Please design the mount for a 2.5 inch hard disk in a laptop. The disk is 100 x 69.85 x 7 mm and weighs 90 g.

Everything is measured from the middle of the disk's underside. The disk has four M3 threads there, 30.86 mm to each side; one pair is 36 mm toward the connector end and the other 40.6 mm toward the far end. The case offers four posts with M2 threads, 20 mm to each side and 54 mm toward each end. Their height will be set to suit your part.

Circuit boards begin 60 mm away at the far end and 63 mm away at the connector end. An optical drive begins 37.5 mm to one side. Other case posts, 8 mm across, stand at the corners, at least 29.5 mm to the side and 55 mm toward the ends. A flat cable runs 1.8 mm below the disk, and the palm rest is close above. The disk is screwed to the mount on the bench, then both go in from above and are screwed down. We build 200,000 a year.

The disk's threads face down and the case's posts stand beyond its ends, so something flat has to link the two in less than 1.8 mm. A plain stamping of 0.5 mm galvanised steel does it. With 0.8 mm screw heads beneath, it takes 1.3 mm and clears the cable.

Under the disk it is a frame of 69 x 94 mm, just narrower than the disk, with 3.4 mm holes at the four M3 threads. A tongue 48 mm wide runs out between the corner posts at each end, to 58 mm from the middle. That is 8 mm past the disk, enough for the 2.6 mm holes over the posts to be reached from above, and 2 mm short of the nearer board.

The middle is open, 48 x 76 mm, which saves 14 g of about 30. The side strips that remain are 10.5 mm wide and carry the disk's screws. There are no bends, so the blanking tool finishes the part.

The model, in CadQuery:

```python
"""Disk carrier. x and y are the laptop's: the middle of the disk is at (DISK_X, DISK_Y), its connector end toward -y.
The plate's lower face is at z = 0, and the disk's underside rests on its upper face, at z = CARRIER_T."""

import cadquery as cq

DISK_X = 222.5
DISK_Y = 58
CARRIER_T = 0.5
DISK_HOLES = [(DISK_X + s * 30.86, DISK_Y - 50 + y) for s in (1, -1) for y in (14, 90.6)]  # SFF-8201
CARRIER_SCREWS = [(DISK_X + s * 20, DISK_Y + t * 54) for s in (1, -1) for t in (1, -1)]


def rounded_plate(width, height, radius):
    return (
        cq.Workplane("XY", origin=(DISK_X, DISK_Y, 0))
        .rect(width, height)
        .extrude(CARRIER_T)
        .edges("|Z")
        .fillet(radius)
    )


carrier = (
    rounded_plate(69, 94, 3)
    .union(rounded_plate(48, 116, 3))
    .cut(rounded_plate(48, 76, 4))
    .cut(cq.Workplane("XY").pushPoints(DISK_HOLES).circle(1.7).extrude(CARRIER_T))
    .cut(cq.Workplane("XY").pushPoints(CARRIER_SCREWS).circle(1.3).extrude(CARRIER_T))
)

result = carrier
```
